This deck carries every part of a 320 g two-wheeled robot car, with its underside 9 mm above the floor; 2,000 are needed a year. From the axle's middle (x forward, y sideways, mm) it takes M3 screws for motor brackets at x 13.5 and 27.2, y ±46.7, for standoffs at x -7 and 11, y ±25, and for a sensor holder at x 75, y ±7.2; M2 screws at x 122.1, y ±34; and 12 mm caster cups at x 124.7, y ±47.7, which need 0.2 mm of play and have barbs that spring out 3.2 mm above the deck's underside. A 14 mm wide ribbon passes down at x 85.5 and up at 63.7, a 10 mm battery strap at x -23.5 and 5.5, a cable tie at x -19.3, y 35, and a row of plugs at x 123, y -17 to 11. The brackets' bends start at y ±57.3, the 61 mm wheels at ±64, and a hand may lean on it anywhere with 20 N.

At 169.5 x 152 mm and 2,000 a year, a mould isn't worth its price, so I cut the deck by laser from 3 mm cast acrylic.

Beside the brackets the deck stops at y ±57, just short of their bends. The front wing carries the casters near its tips. Three large windows and two small ones a side take out weight, leaving struts 4 to 6 mm wide between them.

With the hand on the middle of the nose, 12.7 mm of width beside the plug window carries it: 10 N × 33 mm / 19 mm³ = 17 MPa, against about 70 at break. The weak spot is the 2 mm strip ahead of the plugs: a finger on it alone gives 33 to 65 MPa, depending on how stiffly its ends hold it, so this is to be tested.

Window corners are rounded to 0.5 mm, because acrylic cracks from sharp ones. The caster holes are 12.2 mm, so no lasting press stresses their cut edges.

Cast sheet sold as 3 mm may be up to 0.7 mm off, and over 3.2 mm the cups' barbs can't spring out. So every sheet is to be gauged before it is cut, and only 2.8 to 3.1 mm used. At 2.8 mm the strip ahead of the plugs sees 37 to 75 MPa, which may break it, so its test is to be done at that thickness.

The part in CadQuery (millimetres):

```python
"""Chassis plate: x and y from the axle's middle, y to the left; z up from the plate's underside."""

import cadquery as cq

SIDES = (1, -1)  # left, right
M3_CLEAR, M2_CLEAR = 3.4, 2.4
PIN_PITCH = 2.54
PLATE_T = 3
PLATE_CORNER = 0.5
DECK_Y, FIN_X = 57, 31
TAIL = [(-33.5, 0), (-33.5, 6), (-21.5, 16), (-31, 21.5), (-31, 61), (-8, DECK_Y)]  # the left half's corners, after the middle of the rear edge
FLANK = [(FIN_X, DECK_Y), (FIN_X, 76.5), (56.5, 57.5), (56.5, 45.5), (102, 31.7)]
WING_ROOT, WING_ROOT_R = (117, 43.3), 3
WING = [(105, 58), (128, 58), (136, 48.5), (136, 31)]
NOSE_CORNER, NOSE_CORNER_R, NOSE_X = (130.2, 34.5), 1.8, 127
REAR_WINDOW = [(45, 11.8), (55.5, 15), (48, 37.7), (43.8, 39.3), (30.3, 28.4)]
MIDDLE_WINDOW, MIDDLE_WINDOW_BOW = [(82.8, 17.8), (97.3, 28.7), (56, 40.5), (56, 33.5), (60.8, 17)], (72.5, 19)
FRONT_WINDOW = [(90, 17), (111, 14.3), (114, 36)]
GILLS, GILL_L, GILL_W, GILL_SWEEP = [(28.5, 11.8), (20, 22.7)], 8.7, 6.5, 5.5
RIBBON_SLOTS, RIBBON_SLOT = (63.7, 85.5), (6, 19)
PLUG_WINDOW = [(121.2, -25), (125, -19.5), (125, 19.5), (121.2, 25)]
FOOT_SCREW_X, FOOT_SCREW_Y = (13.5, 27.2), 46.7
CASTER_X = 124.7
CASTER_Y = 47.7
CUP_D = 12
CUP_PLAY = 0.2  # across and along its hole: laser-cut acrylic crazes round a press fit
HOLDER_SCREW = (75, 7.2)
BAR_SCREW = (122.1, 34)
STANDOFF_X = (-7, 11)
STANDOFF_Y = 25
BATTERY_X = -9
BATTERY = (26, 40, 13)
BATTERY_STRAP_SLOT = (3, 12)
XT30 = (10.2, 10, 5.2)
XT30_AT = (TAIL[3][0] + XT30[0] / 2, 40)  # middle of the battery's connector, which the cable tie holds at the plate's rear edge
TIE_SLOT = (3, 4)


def row(count, pitch=PIN_PITCH):
    """Even places about 0."""
    return [(k - (count - 1) / 2) * pitch for k in range(count)]


def mirrored(points):
    return [(x, -y) for x, y in reversed(points)]


def nearest(body, point):
    return body.edges(cq.selectors.NearestToPointSelector((*point, PLATE_T / 2))).val()


FOOT_SCREWS = [(x, s * FOOT_SCREW_Y) for s in SIDES for x in FOOT_SCREW_X]
STANDOFFS = [(x, s * STANDOFF_Y) for s in SIDES for x in STANDOFF_X]
HOLDER_SCREWS = [(HOLDER_SCREW[0], s * HOLDER_SCREW[1]) for s in SIDES]
BAR_SCREWS = [(BAR_SCREW[0], s * BAR_SCREW[1]) for s in SIDES]
CASTERS = [(CASTER_X, s * CASTER_Y) for s in SIDES]
BATTERY_STRAP_SLOTS = [(BATTERY_X + x, 0) for x in row(2, BATTERY[0] + BATTERY_STRAP_SLOT[0])]
TIE_AT = (XT30_AT[0], XT30_AT[1] - XT30[1] / 2)


def plate_blank():
    half = [*TAIL[1:], *FLANK, WING_ROOT, *WING, NOSE_CORNER]
    blank = (
        cq.Workplane("XY")
        .polyline(mirrored(half) + half)
        .threePointArc((NOSE_X, 0), mirrored([NOSE_CORNER])[0])
        .close()
        .extrude(PLATE_T)
    )
    for points, radius in (([WING_ROOT], WING_ROOT_R), ([NOSE_CORNER], NOSE_CORNER_R), ([*TAIL[1:], *FLANK, *WING], PLATE_CORNER)):
        blank = blank.newObject([nearest(blank, p) for p in points + mirrored(points)]).fillet(radius)
    return blank


def plate_windows():
    side = (
        cq.Workplane("XY")
        .polyline(MIDDLE_WINDOW)
        .threePointArc(MIDDLE_WINDOW_BOW, MIDDLE_WINDOW[0])
        .close()
        .polyline(REAR_WINDOW)
        .close()
        .polyline(FRONT_WINDOW)
        .close()
    )
    for x, y in GILLS:
        side = side.polyline([(x, y), (x + GILL_L, y), (x + GILL_L - GILL_SWEEP, y + GILL_W), (x - GILL_SWEEP, y + GILL_W)]).close()
    middle = (
        cq.Workplane("XY")
        .pushPoints([(x, 0) for x in RIBBON_SLOTS])
        .rect(*RIBBON_SLOT)
        .pushPoints(BATTERY_STRAP_SLOTS)
        .rect(*BATTERY_STRAP_SLOT)
        .pushPoints([(TIE_AT[0] + (XT30[0] + TIE_SLOT[0]) / 2, TIE_AT[1])])
        .rect(*TIE_SLOT)
        .polyline(PLUG_WINDOW)
        .close()
        .extrude(PLATE_T)
    )
    windows = side.extrude(PLATE_T).mirror("XZ", union=True).union(middle)
    return windows.edges("|Z").fillet(PLATE_CORNER)  # acrylic cracks from sharp corners


plate = plate_blank().cut(plate_windows())
for places, d in ((FOOT_SCREWS + STANDOFFS + HOLDER_SCREWS, M3_CLEAR), (BAR_SCREWS, M2_CLEAR), (CASTERS, CUP_D + CUP_PLAY)):
    plate = plate.faces(">Z").workplane(origin=(0, 0, 0)).pushPoints(places).hole(d)

result = plate
```
